- This is the floor plate of a bracket that ties a robot station to concrete. The station needs 600 a year, four each.
- Datum: the station's vertical mounting face, at floor level.
- A steel upright, 80 mm wide and 10 mm thick, stands on the part with its back on the datum face. The two become one welded piece.
- Screw heads stand 10 mm out from the upright's front.
- One M12 floor anchor goes through the part. Its nut is turned with a socket 28 mm in diameter.
- Anchor holes are drilled on site and may be 5 mm off, sideways.
- Load: 2.5 kN of uplift at the upright when the arm stops hard.
- Indoors; the floor is mopped.

Uplift bends the plate between upright and anchor, so the anchor should sit as close in as its socket allows. The screw heads end 20 mm from the datum and the socket needs 14 mm of radius. I put the anchor at 47 mm, which leaves 13 mm for the hand tool to wander.

The hole is a slot, 14 mm wide and 26 mm long, running sideways. An M12 anchor can then be 6 mm off either way.

The plate is 80 mm wide like the upright, 75 mm deep and 10 mm thick. Beside the slot 54 mm of width is left. If the upright gave no restraint, 2,500 N × 42 mm would put 117 MPa there, half the yield of S235.

It is laser-cut, with the two outer corners rounded to 15 mm, then tumbled, welded to the upright and powder coated.

CAD program (build123d, mm):

```python
"""Bracket toe."""

from build123d import *

BRACKET_W = 80
BRACKET_T = 10
BRACKET_TOE = 75
ANCHOR_HOLE = 14  # M12 floor anchor
CUT = Mode.SUBTRACT


def rectangle(x0, x1, y0, y1):
    return [(x0, y0), (x1, y0), (x1, y1), (x0, y1)]


def outline(points, plane=Plane.XY, radius=0):
    if sum(a[0] * b[1] - a[1] * b[0] for a, b in zip(points, points[1:] + points[:1])) < 0:
        points = points[::-1]
    with BuildSketch(plane) as sketch:
        Polygon(*points, align=None)
        if radius:
            fillet(sketch.vertices(), radius)
    return sketch.sketch


def slab(points, t, plane=Plane.XY, radius=0, mode=Mode.ADD):
    extrude(outline(points, plane, radius), amount=t, dir=plane.z_dir, mode=mode)


def block(x0, x1, y0, y1, z0, z1, radius=0, mode=Mode.ADD):
    slab(rectangle(x0, x1, y0, y1), z1 - z0, Plane.XY.offset(z0), radius, mode)


with BuildPart() as toe:
    block(-BRACKET_W / 2, BRACKET_W / 2, -BRACKET_TOE, 0, 0, BRACKET_T)
    fillet(toe.edges().filter_by(Axis.Z).group_by(Axis.Y)[0], 15)
    with BuildSketch():
        with Locations((0, 28 - BRACKET_TOE)):
            SlotCenterToCenter(12, ANCHOR_HOLE)
    extrude(amount=BRACKET_T, mode=CUT)

result = toe.part
```
